Background: a satellite receiver stands high above a drone on a thin rod, away from the battery leads. The foot holds that rod upright on a plastic deck.

- Deck: flat, 3 mm thick. Four M3 x 12 screws come up through it on a 19 mm square centred on the rod, and take locknuts on top of the foot.
- Rod: 4 mm diameter, plain, upright, its lower end 3 mm above the deck.
- Load: 60 g centred 221 mm above the deck, shaken sideways at 3 g, so 1.8 N.
- The rod must not turn, because the receiver holds a compass.
- Outdoors in dry weather. Three a year.

A side load of 1.8 N, 218 mm above the flange, makes 0.39 N·m at the root of the column. The column is 11 mm across with a 4.2 mm bore, which leaves 128 mm³ and a stress of about 3 MPa. That is safe for PETG even across its layers, which matters because the foot is printed standing on its flange.

The bore is 19 mm deep, nearly five rod diameters, so the rod stands straight. Its 0.2 mm of play leaves room for epoxy, which also stops it turning. The rod rests on the 3 mm flange.

Four 8 mm wide arms carry the flange out to the screws and give each locknut a seat. Four thin fins, 2 mm thick, brace the column between them.

The model, in build123d:

```python
"""Mast foot."""

from math import sqrt
from build123d import *

M3_CLEAR = 3.4
BORE_PLAY = 0.2
LEAD_IN = 0.5
MAST_D = 4
MAST_SCREWS = 19
FOOT_T = 3
FOOT_H = 22
FOOT_D = 11
LOW = (Align.CENTER, Align.CENTER, Align.MIN)
SIGNS = (1, -1)


def grid(size, at=(0, 0)):
    return [(at[0] + a * size[0] / 2, at[1] + b * size[1] / 2) for a in SIGNS for b in SIGNS]


def rod(d, start, way, length, mode=Mode.ADD):
    add(Solid.make_cylinder(d / 2, length, Plane(start, z_dir=way)), mode=mode)


def bore(d, mouth, way, depth, lead=LEAD_IN):
    """A hole with a lead-in at its mouth."""
    rod(d, mouth, way, depth, Mode.SUBTRACT)
    add(Solid.make_cone(d / 2 + lead, d / 2, lead, Plane(mouth, z_dir=way)), mode=Mode.SUBTRACT)


def outline(points, plane=Plane.XY):
    return plane * Face(Wire.make_polygon([(*p, 0) for p in points]))


with BuildPart() as foot:
    with BuildSketch():
        Circle(FOOT_D)
        for turn in (45, 135):
            SlotCenterToCenter(MAST_SCREWS * sqrt(2), 8, rotation=turn)
    extrude(amount=FOOT_T)
    Cylinder(FOOT_D / 2, FOOT_H, align=LOW)
    for plane in (Plane.XZ, Plane.YZ):
        extrude(outline([(0.5 - FOOT_D, FOOT_T), (FOOT_D - 0.5, FOOT_T), (FOOT_D / 2 - 1, 14), (1 - FOOT_D / 2, 14)], plane), 1, both=True)
    bore(MAST_D + BORE_PLAY, (0, 0, FOOT_H), (0, 0, -1), FOOT_H - FOOT_T)
    with Locations(*grid((MAST_SCREWS, MAST_SCREWS))):
        Hole(M3_CLEAR / 2)

result = foot.part
```
